One upright wall of a humanoid robot's torso frame, needed on the left and on the right: 200 a year. Heights count from the deck that it stands on; y is to the rear.

- Deck: M5 screws from below at y = −34, 6, 54; 4 mm dowels at y = −14, 26.
- Shoulder beam on top, at height 492: M4 screws at y = ±20, a dowel at y = 0.
- Shoulder housing at height 424, y = 0: spigot 91.8 mm, flange 116 mm, six M5 screws on a 105 mm circle, two of them level with its axis (y = ±52.5). Its drive gives 120 N m at peak, and its plug, 15 mm wide, comes in from below.
- Equipment tray inside: M4 at y = 22, heights 206 and 306.
- Covers outside: M4 at y = ±36, heights 28, 176, 241, 336.
- Battery yokes on the front and rear edges (y = −46 and 62): M5 at height 92.
- Cables: M3 screws for clips, inside at y = −14, height 92, and outside at y = 40, height 61, and y = 52, height 267. The hip's cable loop, 20 mm thick, passes through the wall at y = 0, about height 49.
- The hip below brings up to 300 N m into the deck joint.

All the holes through the wall can run from face to face, so a plate that is symmetric about its middle plane serves both sides. That makes one part of two.

It is milled from 6061-T6, 10 mm thick, which leaves room for M5 threads in its edges. The outer deck screws stand 88 mm apart, so 300 N m pulls the last one with about 3.4 kN; the threads are 11 mm deep. The shoulder's 120 N m is only 120 / (6 × 0.0525) = 380 N on each flange screw.

Loads run along the edges, so four windows with 11 mm corners lighten the middle. The front rail beside them is 18 mm wide, enough for the edge threads and the cover screws. Round the shoulder the plate widens to carry the flange, with a 92 mm bore for the spigot. An 18 mm slot runs down from that bore for the drive's plug. The edge threads are made in a jig.

The part in CadQuery (millimetres):

```python
"""Torso side."""

import math
import cadquery as cq

HIP_DROP = 110
THIGH = 285
SHIN = 345
ANKLE_Z = 60
THIGH_LEAN, SHIN_LEAN = 21, 17
HIP_Z = ANKLE_Z + SHIN * math.cos(math.radians(SHIN_LEAN)) + THIGH * math.cos(math.radians(THIGH_LEAN)) + HIP_DROP
SHOULDER_Z = 1268
PITCH = {2: 0.4, 2.5: 0.45, 3: 0.5, 4: 0.7, 5: 0.8, 6: 1, 8: 1.25, 10: 1.5}
LEAD_IN = 0.4
FRAME_PIN = 4
LEG_CLIP = (-14, 936)
ARM_CLIP = (52, 1111)
HIP_CLIP = (40, 905)
DECK_Z = HIP_Z + 66
DECK_THICK = 12
DECK_TOP = DECK_Z + DECK_THICK
FRAME_X = (106, 116)
FRAME_Y = (-46, 62)
FRAME_TOP = 1336
BEAM_HALF = 34
FRAME_FEET, FRAME_DOWELS, FRAME_HEADS = (-34, 6, 54), (-14, 26), (-20, 20)
SHOULDER_FLANGE, SHOULDER_CIRCLE, SHOULDER_TUBE = 116, 105, (88, 94)
SHELL_SCREWS = {"lower": (872, 1020), "upper": (1085, 1180)}
SHELL_SCREW_Y = 36
BATTERY_YOKE_Z = 936
TRAY_SCREWS = [(22, 1050), (22, 1150)]


def polar(r, degrees):
    return r * math.cos(math.radians(degrees)), r * math.sin(math.radians(degrees))


def circle(d, count=6, first=30):
    """The places on a bolt circle."""
    return [polar(d / 2, first + 360 * k / count) for k in range(count)]


def holes(body, out, points, profile):
    """Holes of the profile (r, depth), at points of a face that looks along out."""
    section = [(0, 0), *((r, -deep) for r, deep in profile)]
    tool = cq.Workplane("XZ").polyline(section).close().revolve(360, (0, 0, 0), (0, 1, 0)).val()
    for p in points:
        body = body.cut(cq.Workplane(obj=tool.moved(cq.Location(cq.Plane(p, (1, 0, 0), out)))))
    return body


def reamed(body, out, points, d, depth):
    """Blind holes for pins, with a lead-in and the drill's end."""
    r = d / 2 - 0.1
    return holes(body, out, points, [(d / 2 + LEAD_IN, 0), (d / 2, LEAD_IN), (d / 2, depth), (r, depth),
                                     (r, depth + 0.7), (0, depth + 0.7 + 0.364 * r)])


def tapped(body, out, points, m, depth):
    """Blind threads, with the tap drill's hole beyond them."""
    r, end = (m - PITCH[m]) / 2, depth + 2 * PITCH[m]
    return holes(body, out, points, [(m / 2, 0), (m / 2, depth), (r, depth), (r, end), (0, end + 0.364 * r)])


def shell_screws():
    return [(s * SHELL_SCREW_Y, z) for s in (1, -1) for levels in SHELL_SCREWS.values() for z in levels]


def make_torso_side():
    """Drawn about its middle plane; the left and the right one are alike.
    z counts from the floor that the robot stands on: the deck's top, the brief's height 0, is at z = 844."""
    half, (front, back) = (FRAME_X[1] - FRAME_X[0]) / 2, FRAME_Y
    r = SHOULDER_FLANGE / 2 + 2
    part = (
        cq.Workplane("YZ")
        .polyline([(front, DECK_TOP), (back, DECK_TOP), (back, SHOULDER_Z + 26), (BEAM_HALF, FRAME_TOP),
                   (-BEAM_HALF, FRAME_TOP), (-r, SHOULDER_Z + 26), (-r, SHOULDER_Z - 30), (front, SHOULDER_Z - 70)])
        .close()
        .extrude(half, both=True)
        .edges("|X").edges("not (<Z or >Z)")
        .fillet(50)
    )
    for low, high, rear in ((DECK_TOP + 20, 930, 28), (942, 1010, 46), (1062, 1138, 28), (1162, 1204, 28)):
        window = cq.Workplane("XY").box(2 * half, rear + 28, high - low).edges("|X").fillet(11)
        part = part.cut(window.translate((0, (rear - 28) / 2, (low + high) / 2)))
    part = (
        part
        .moveTo(0, SHOULDER_Z).circle(SHOULDER_TUBE[0] / 2 + 2).cutThruAll()
        .moveTo(0, (1190 + SHOULDER_Z) / 2).rect(18, SHOULDER_Z - 1190).cutThruAll()  # for the pitch drive's plug
        .pushPoints([(y, SHOULDER_Z + z) for y, z in circle(SHOULDER_CIRCLE, 6, 0)]).circle(5 / 2).cutThruAll()
        .pushPoints(shell_screws() + TRAY_SCREWS).circle(4 / 2).cutThruAll()
        .pushPoints([LEG_CLIP, ARM_CLIP, HIP_CLIP]).circle(3 / 2).cutThruAll()
    )
    down, up = (0, 0, -1), (0, 0, 1)
    part = tapped(part, down, [(0, y, DECK_TOP) for y in FRAME_FEET], 5, 11)
    part = tapped(part, up, [(0, y, FRAME_TOP) for y in FRAME_HEADS], 4, 11)
    part = reamed(part, down, [(0, y, DECK_TOP) for y in FRAME_DOWELS], FRAME_PIN, 7)
    part = reamed(part, up, [(0, 0, FRAME_TOP)], FRAME_PIN, 7)
    for way, y in zip((-1, 1), FRAME_Y):
        part = tapped(part, (0, way, 0), [(0, y, BATTERY_YOKE_Z)], 5, 11)
    return part


result = make_torso_side()
```
